Inside a solvent degasser, a vacuum chamber is screwed to a flat manifold, and the joint between them must hold vacuum for years against air from outside and vapours of water, methanol and acetonitrile within. Both flanges measure 226 x 46 mm; from their common centre, the chamber's opening is 208 x 24 mm with 3 mm corners, tubes pass through it, and eight M3 screws stand at 32 and 96 mm to either side along the length, 19.2 mm above and below the centre line. The flanges are meant to close to 1.2 mm apart, and 1,500 joints are made a year.

Fluoroelastomer lets little air through, which matters most in a joint that must stay evacuated. Acetonitrile can swell it; only vapour reaches it here, but a soak test has to confirm its life.

A flat gasket, cut from sheet with a simple die, suits two flat flanges and needs no groove in either. The sheet is 1.5 mm thick. Closed to 1.2 mm it is squeezed by 20 %, enough to follow small errors of flatness.

The inside equals the chamber's opening, so no rubber hangs into the path of the tubes. Round it runs a band only 2 mm wide, with an eye of 7 mm at each screw, joined to the band by a neck 3 mm wide. Rubber over the whole flanges, 11 mm wide along the sides and 9 mm at the ends, would be stiffer to lay in place by hand, but too wide for the screws: with a modulus of 5.5 MPa, usual at 70 Shore A, a squeeze of 20 % over 5,340 mm² takes 5.9 kN, or 0.73 kN a screw, even if the rubber slides freely, and many times more where dry flanges grip it, while M3 screws through a polypropylene flange into PEEK can hold about 0.5 kN each. The narrow gasket has 1,220 mm² and takes 1.3 kN, or 0.17 kN a screw, if it slides, and about twice that, 0.33 kN, if it is gripped. It is limp, so it is laid on the manifold lying flat, and all eight screws are put through its eyes before any is tightened.

The screw holes are 3.2 mm. The band passes unbroken 3.6 mm inside their edges, so the holes are outside the sealing line. The screws also locate the gasket.

CAD program (OpenSCAD, mm):

```openscad
// Chamber gasket.

$fn = 96;

CHAMBER = [208, 24];
CHAMBER_R = 3;
BAND = 2;  // narrow, so that the screws can squeeze it
EYE_D = 7;
NECK = 3;
GASKET_FREE = 1.5;
GASKET_HOLE = 3.2;
CHAMBER_SCREWS = [for (y = [-96, -32, 32, 96], z = [-19.2, 19.2]) [y, z]];

module rounded_rectangle(size, r) {
    offset(r = r)
        square([size[0] - 2 * r, size[1] - 2 * r], center = true);
}

module gasket() {
    rotate([90, 0, 90])
        linear_extrude(height = GASKET_FREE)
            difference() {
                union() {
                    rounded_rectangle(CHAMBER + 2 * [BAND, BAND], CHAMBER_R + BAND);
                    for (at = CHAMBER_SCREWS) {
                        translate(at)
                            circle(d = EYE_D);
                        translate([at[0], at[1] / 2])  // neck from band to eye
                            square([NECK, abs(at[1])], center = true);
                    }
                }
                rounded_rectangle(CHAMBER, CHAMBER_R);
                for (at = CHAMBER_SCREWS)
                    translate(at)
                        circle(d = GASKET_HOLE);
            }
}

gasket();
```
